Keep hands out of a stacker's mast from the operator's side, but let whoever walks behind the truck see through it.

The fixed mast has two crossmembers, 30 mm high, with flush rear faces. Their undersides are 730 and 1,740 mm above the floor. Each has M6 threads at mid-height, 80 mm either side of the centreline. An arm 60 mm wide and 30 mm high runs rearward from the middle of the upper one and is already welded on. The nearest moving part passes 115 mm in front of the rear faces. A fixed lift cylinder, 60 mm across, stands at each side, its axis 220 mm from the centreline and 65 mm in front of the rear faces. Two cables, 4 and 5 mm thick, cross outward at each side, 785 and 805 mm above the floor and 25 mm in front of those faces. Cover at least 150 mm to each side of the centreline; up to 185 mm is free.

Expect someone leaning on it, and regular removal for chain checks. ISO 13857 sets the reach distances. 150 a year.

The guard is one sheet with two folds: 2 mm DC01, 370 mm wide and 1,040 mm high, from the lower crossmember's underside to the upper one's top. It comes off after four M6 screws.

Flat would mean no bends to set, but it leaves the sides open. From the edge of a flat sheet 340 mm wide to the cylinder there are 52 mm, and at 370 mm wide still 44 mm. That is enough for a hand, and the standard then asks for 850 mm to the moving part. So the sheet reaches 185 mm to each side, and both long edges are folded 55 mm forward between the crossmembers. That leaves about 6 mm to the cylinder, for which 20 mm of distance is enough, and there are 60 mm. Each fold has an 8 mm notch for each cable, open to the front, so the cables stay in place when the guard comes off.

Outside the cylinders this sheet can't help. Between each cylinder and the mast's fixed rail in front of it 35 mm are open, and a hand can come round there. The mast's designer is asked for a strip on each rail's rear face, in line with the cylinder's axis and 28 mm deep, which leaves 7 mm. Until it is there, that way in stays open.

The view comes from 114 slots, 19 across and 6 high. Slot width follows from the reach distance. Up to 12 mm wide, the standard asks for 100 mm to the moving part, and here there are 115 mm, so the sheet could give by only 15 mm. Up to 8 mm wide, it asks for 20 mm, which leaves 95 mm. So the slots are 8 mm wide, and 143 mm long to keep the number of cuts down.

Bars between them are 8 mm wide and bridges 12 mm, which ties the sheet together if someone leans on it, but doesn't make it stiff. Between the folds 210 mm of steel are left across the slots, and 250 N at the middle would bend that by about 45 mm if the folds didn't help. The pull on the screws holds some of it back, yet 0.3 mm of slip at each end lets the middle in by 17 mm. Either is too much for 12 mm slots, and both are well within the 95 mm that 8 mm slots leave. The folds stiffen the long edges; how much less the middle gives for that isn't worked out, and the slots don't count on it. The field of slots stops short of both screw rows, so the fixings sit in solid sheet.

A notch 80 mm wide and 40 mm deep in the top edge clears the arm by 10 mm at each side and below. Laser cutting makes outline, slots and holes in one go, and a press brake sets the two folds.

The part in CadQuery (millimetres):

```python
"""Mast guard."""

import cadquery as cq

SIDES = (-1, 1)  # near, far; the far side is the near side's mirror image
CLEARANCE = {3: 3.4, 4: 4.5, 5: 5.5, 6: 6.6, 8: 9, 10: 11, 12: 13.5, 16: 17.5}
TIE_Z = 730
TOP_TIE_Z = 1740
TIE_T = 30
GUARD_HALF, GUARD_HOLES = 185, [(s * 80, z + TIE_T / 2) for s in SIDES for z in (TIE_Z, TOP_TIE_Z)]
GUARD_FOLD, CABLE_X, CABLE_Z = 55, 25, (785, 805)  # the folds leave 6.4 to the cylinders; two cables cross each
ARM_W = 60


def make_mast_guard():
    t, r, top = 2, 2, TOP_TIE_Z + TIE_T
    y, low, high = GUARD_HALF - t - r, TIE_Z + TIE_T + 4, TOP_TIE_Z - 4  # the folds end 4 short of the crossmembers
    middle = (0, 0, (TIE_Z + top) / 2)

    sheet = cq.Workplane("YZ", origin=middle).rect(2 * y, top - TIE_Z).extrude(-t).edges("|X").fillet(8)
    folds = (
        cq.Workplane("XY", origin=(0, 0, low))
        .moveTo(-t, 0)
        .lineTo(-t, y)
        .tangentArcPoint((r, GUARD_HALF), relative=False)
        .lineTo(GUARD_FOLD, GUARD_HALF)
        .lineTo(GUARD_FOLD, GUARD_HALF - t)
        .lineTo(r, GUARD_HALF - t)
        .tangentArcPoint((0, y), relative=False)
        .lineTo(0, 0)
        .close()
        .extrude(high - low)
        .mirror("XZ", union=True)
    )
    part = sheet.union(folds)

    for z in CABLE_Z:
        part = part.cut(
            cq.Workplane("XY", origin=(CABLE_X - 4, 0, z)).box(
                GUARD_FOLD - CABLE_X + 4, 2 * GUARD_HALF, 8, centered=(False, True, True)
            )
        )
    part = part.cut(
        cq.Workplane("XY", origin=(-t, 0, TOP_TIE_Z - 10)).box(
            t, ARM_W + 20, TIE_T + 10, centered=(False, True, False)
        )
    )

    slots = (
        cq.Workplane("YZ", origin=middle)
        .rarray(16, 155, 19, 6)
        .slot2D(143, 8, 90)  # ISO 13857 asks for 20 mm to the moving mast: of 115, the sheet may give by 95
        .extrude(-t)
    )
    holes = cq.Workplane("YZ").pushPoints(GUARD_HOLES).circle(CLEARANCE[6] / 2).extrude(-t)
    return part.cut(slots).cut(holes)


result = make_mast_guard()
```
